A power connector has to stand on top of a motor frame, with room below it for soldered leads. The datum is the connector's axis where it meets the frame's flat top, a strip 58 mm wide. "Forward" is toward the shaft end.

The connector's gasket seat is 27.2 mm up. Its flange is 41.3 square, with four M3 screws 31.8 apart and a 31 mm barrel reaching down. In the frame, two M4 holes lie 3 forward and 11.5 either side. The inside must also take an earth terminal 23 forward, 4 in radius, and a lead bush from 8 to 20 behind, 17 wide. Clear frame runs from 26 behind to 40 forward.

A 2 mm gasket under the foot wants 20% squeeze. Cables may pull with 200 N in any direction, 50 mm above the frame. It must keep water out to IP67. Yearly quantity 3,000.

A hollow, tapered box with thick spots for threads suits die casting in A380. The foot is 56 × 50, shifted 3 forward, so its 3 mm walls enclose both the earth terminal and the bush. It narrows to 42 square under the connector.

The M4 screws sit inside the seal, so they need no sealing of their own. They stand on two ledges 5 thick and are reached through the connector's opening, about 33 mm wide. The roof is 8 thick and keeps the M3 holes, 6 deep, blind.

Pads 1.6 high set the gasket's squeeze. Two are at the screws. Four more in the corners, 44.6 × 38.6 apart, stop the box from rocking: a sideways pull of 200 N at 50 mm is 10 N m, or about 520 N of clamping at 19.3 mm, well within two M4 screws. The sides lean inward and the well has 2 degrees of draft, so the casting leaves the die.

CAD program (CadQuery, mm):

```python
"""Pedestal. The origin is on the connector's axis at the foot's underside, 1.6 above the frame's top; x points forward, z up."""

from math import radians, tan
import cadquery as cq

SIDE = 180
HALF = SIDE / 2
DRAFT_IN = 2
CLEAR = {2: 2.4, 3: 3.4, 4: 4.5, 10: 11}  # clearance holes, by thread
DRILL = {2: 1.6, 3: 2.5, 4: 3.3, 10: 8.5, 12: 10.2}
POINT = 118
GASKET_GAP = 0.8
PAD_H = 1.6
PAD_D = 8
POWER = (41.3, 31.8, 34.9, 31)
POWER_TOP = 140
SHELL_H = 19
SHELL_FLANGE_T = 3
POWER_HOLE_D = 33
FLANGE_THREAD = 5
FLANGE_HOLE = 6
POWER_SEAT = POWER_TOP - SHELL_H - SHELL_FLANGE_T - GASKET_GAP
FOOT_L, FOOT_W, FOOT_SHIFT, FOOT_H, FOOT_R = 56, 50, 3, 9, 2.5
PEDESTAL_H, PEDESTAL_TOP = POWER_SEAT - HALF - PAD_H, 42
PEDESTAL_WALL, PEDESTAL_ROOF, LEDGE_Y, LEDGE_W, LEDGE_T, FOOT_SCREW_Y = 3, 8, 7.5, 9, 5, 11.5
CORNER_PADS, CORNER_PAD_D = (44.6, 38.6), 4.5  # keep the cable's pull from rocking it


def slope(height, angle):
    return abs(height) * tan(radians(angle))


def drill_hole(d, depth):
    """A blind hole that runs down from z = 0 and ends in the drill's point."""
    return (
        cq.Workplane("XZ")
        .polyline([(0, 0), (d / 2, 0), (d / 2, -depth), (0, -depth - d / 2 / tan(radians(POINT / 2)))])
        .close()
        .revolve(360, (0, 0, 0), (0, 1, 0))
    )


def tap_hole(size, thread, depth):
    return drill_hole(DRILL[size], depth).union(cq.Workplane("XY").circle(size / 2).extrude(-thread))


def pedestal_skin(inset, top):
    """The pedestal's outside, or with an inset the room in it."""
    lean = slope(FOOT_H, DRAFT_IN)
    share = (top - FOOT_H) / (PEDESTAL_H - FOOT_H)
    rows = [(0, FOOT_SHIFT, FOOT_L, FOOT_W), (FOOT_H, FOOT_SHIFT, FOOT_L - 2 * lean, FOOT_W - 2 * lean),
            (top, FOOT_SHIFT * (1 - share), FOOT_L + (PEDESTAL_TOP - FOOT_L) * share, FOOT_W + (PEDESTAL_TOP - FOOT_W) * share)]
    sketches = [
        cq.Sketch()
        .rect(length - 2 * inset, width - 2 * inset)
        .vertices()
        .fillet(FOOT_R - inset / 3)
        .reset()
        .moved(cq.Location(cq.Vector(x, 0, z)))
        for z, x, length, width in rows
    ]
    return cq.Workplane("XY").placeSketch(*sketches).loft(ruled=True)


def pedestal_well():
    """What the die forms through the receptacle's hole, down to the ledges."""
    return (
        cq.Workplane("XY", origin=(0, 0, PEDESTAL_H))
        .circle(POWER_HOLE_D / 2 + slope(PEDESTAL_H - LEDGE_T, DRAFT_IN) / 2)
        .extrude(LEDGE_T - PEDESTAL_H, taper=DRAFT_IN)
    )


def pedestal_casting():
    # two pillars with ledges for the screws, and one in each corner
    sketch = (
        cq.Sketch()
        .push([(0, way * (LEDGE_Y + FOOT_W / 4 - 0.8)) for way in (1, -1)])
        .rect(LEDGE_W + 1.6, FOOT_W / 2)
        .reset()
        .rarray(*(pitch + CORNER_PAD_D for pitch in CORNER_PADS), 2, 2)
        .rect(2 * CORNER_PAD_D + 2, 2 * CORNER_PAD_D + 2)
        .reset()
        .vertices()
        .fillet(3)
        .reset()
    )
    pillars = (
        cq.Workplane("XY", origin=(FOOT_SHIFT, 0, PEDESTAL_H - PEDESTAL_ROOF + 1))
        .placeSketch(sketch)
        .extrude(PEDESTAL_ROOF - 1 - PEDESTAL_H, taper=DRAFT_IN)
    )
    pads = (
        cq.Workplane("XY", origin=(FOOT_SHIFT, 0, 0))
        .pushPoints([(0, FOOT_SCREW_Y), (0, -FOOT_SCREW_Y)])
        .circle(PAD_D / 2)
        .rarray(*CORNER_PADS, 2, 2)
        .circle(CORNER_PAD_D / 2)
        .extrude(-PAD_H, taper=3)
    )
    return (
        pedestal_skin(0, PEDESTAL_H)
        .cut(pedestal_skin(PEDESTAL_WALL, PEDESTAL_H - PEDESTAL_ROOF))
        .union(pillars.intersect(pedestal_skin(PEDESTAL_WALL / 2, PEDESTAL_H)))
        .cut(pedestal_well())
        .union(pads)
    )


foot_holes = (
    cq.Workplane("XY", origin=(FOOT_SHIFT, 0, LEDGE_T))
    .pushPoints([(0, FOOT_SCREW_Y), (0, -FOOT_SCREW_Y)])
    .circle(CLEAR[4] / 2)
    .extrude(-LEDGE_T - PAD_H)
)
flange_hole = tap_hole(3, FLANGE_THREAD, FLANGE_HOLE).val()
flange_holes = (
    cq.Workplane("XY", origin=(0, 0, PEDESTAL_H))
    .rarray(POWER[1], POWER[1], 2, 2)
    .eachpoint(lambda loc: flange_hole.moved(loc), True)
)

result = pedestal_casting().cut(foot_holes).cut(flange_holes)
```
